- Connects a gearmotor's shaft to a plastic wheel and carries the wheel.
- Distances run outward from the gearbox face.
- Shaft: 6 mm, ends at 21 mm. Its last 12 mm has a flat, 5.5 mm over it.
- The gearbox boss and nearby screw heads reach 6 mm. The coupling must turn clear of them.
- Wheel hub: a socket for a 12 mm hexagon runs from 32.5 to 46 mm. Beyond it is a 2.5 mm floor with a 7.1 mm hole.
- An M4 × 10 screw with a washer, 9 mm across and 0.8 mm thick, holds the wheel from outside. The hub creeps under steady pressure, and the screw must stay tight all the same.
- Stall torque 1.8 N·m, both ways. Wheel load 16.9 N at 41.5 mm, with 11.4 N sideways at 65 mm radius.
- The wheel comes off for repairs, with hand tools.
- Yearly need: 4,000.

A hexagon at one end and a round bore at the other suit a lathe fed with 12 mm hexagon bar: the driving flats are there already. C360 brass cuts and taps cleanly.

The piece starts at 8 mm, 2 mm clear of the boss, and its shoulder meets the hub floor at 46 mm. The last 14 mm before the shoulder stays hexagonal; the rest is turned to 11 mm.

- **Shaft end:** a 6 mm reamed bore, 14 mm deep, takes 13 mm of shaft. Two M3 set screws, 12 and 18 mm from the gearbox face, both bear on the flat.
- **Wheel end:** a 7 mm spigot, 2.46 mm long, passes through the floor and stops 0.04 mm short of its outside. The washer nips the hub by that much, then seats on brass, so creep can't slacken the screw. The M4 thread is 12 mm deep, and the screw enters 9.2 mm.

The set screws' grip at 1.8 N·m is to be tested.

The model, in build123d:

```python
"""Hex coupling: z = 0 at the end that faces the gearbox, 8 mm out from the gearbox's face. The set screws stand toward +y.

HUB_Z and HEX_FLOOR count from the wheel's middle, which lies at WHEEL_Z.
"""

from math import radians, sqrt, tan
from build123d import *

TRACK = 237
LEAD_IN = 0.3
RAIL_T = 3
FRAME_W = 160
SHAFT_D = 6
COUPLING_L = 38  # to the shoulder that the rim seats on
COUPLING_D = 11
COUPLING_GAP = 8  # from the gearbox's face
HEX_AF = 12
HEX_L = 14
SPIGOT_D = 7  # passes through the hub, so that the wheel screw tightens on brass and the ABS can't creep it loose
HUB_NIP = 0.04  # the washer squeezes the hub by this as it seats on the spigot
COUPLING_BORE_L = 14
COUPLING_DRILLED = (5.8, 14.6)  # diameter and depth under the reamed bore
COUPLING_THREAD = 12
THREAD_DRILLED = (3.3, 14.5)
SET_SCREWS_Z = (4, 10)  # both bear on the shaft's flat
WHEEL_Z = TRACK / 2 - (FRAME_W / 2 - RAIL_T)  # from the gearbox's face
HUB_Z = (4.5, 7)
HEX_FLOOR = COUPLING_GAP + COUPLING_L - WHEEL_Z
SPIGOT_L = HUB_Z[1] - HEX_FLOOR - HUB_NIP


def turned(outline):
    """A section (radius, z), ready to be revolved about z."""
    with BuildSketch(Plane.XZ) as section:
        Polygon(*outline, align=None)
    return section.sketch


def drill_point(d, depth):
    """The end of a drilled hole, along +z."""
    with BuildPart() as point:
        revolve(turned([(0, 0), (d / 2, 0), (d / 2, depth), (0, depth + d / 2 / tan(radians(59)))]), Axis.Z)
    return point.part


corner_r, end = HEX_AF / sqrt(3), COUPLING_L + SPIGOT_L
with BuildPart() as coupling:
    with BuildSketch():
        RegularPolygon(corner_r, 6)
    extrude(amount=end)
    revolve(turned([
        (0, 0), (COUPLING_D / 2 - 0.5, 0), (COUPLING_D / 2, 0.5), (COUPLING_D / 2, COUPLING_L - HEX_L),
        (HEX_AF / 2, COUPLING_L - HEX_L), (HEX_AF / 2 + 1, COUPLING_L - HEX_L + 1), (HEX_AF / 2 + 1, COUPLING_L - 1.2),
        (HEX_AF / 2 - 0.2, COUPLING_L), (SPIGOT_D / 2, COUPLING_L), (SPIGOT_D / 2, end - LEAD_IN), (SPIGOT_D / 2 - LEAD_IN, end), (0, end),
    ]), Axis.Z, mode=Mode.INTERSECT)
    add(drill_point(*COUPLING_DRILLED), mode=Mode.SUBTRACT)
    with Locations(Rot(180, 0, 0)):
        CounterSinkHole(SHAFT_D / 2, SHAFT_D / 2 + LEAD_IN, COUPLING_BORE_L, 90)
    with Locations(Pos(0, 0, end) * Rot(180, 0, 0)):
        add(drill_point(*THREAD_DRILLED), mode=Mode.SUBTRACT)
    with Locations((0, 0, end)):
        CounterSinkHole(4 / 2, 4 / 2 + LEAD_IN, COUPLING_THREAD, 90)
    with BuildSketch(Plane.XZ):
        with Locations(*[(0, z) for z in SET_SCREWS_Z]):
            Circle(3 / 2)
    extrude(amount=-COUPLING_D, mode=Mode.SUBTRACT)

result = coupling.part
```
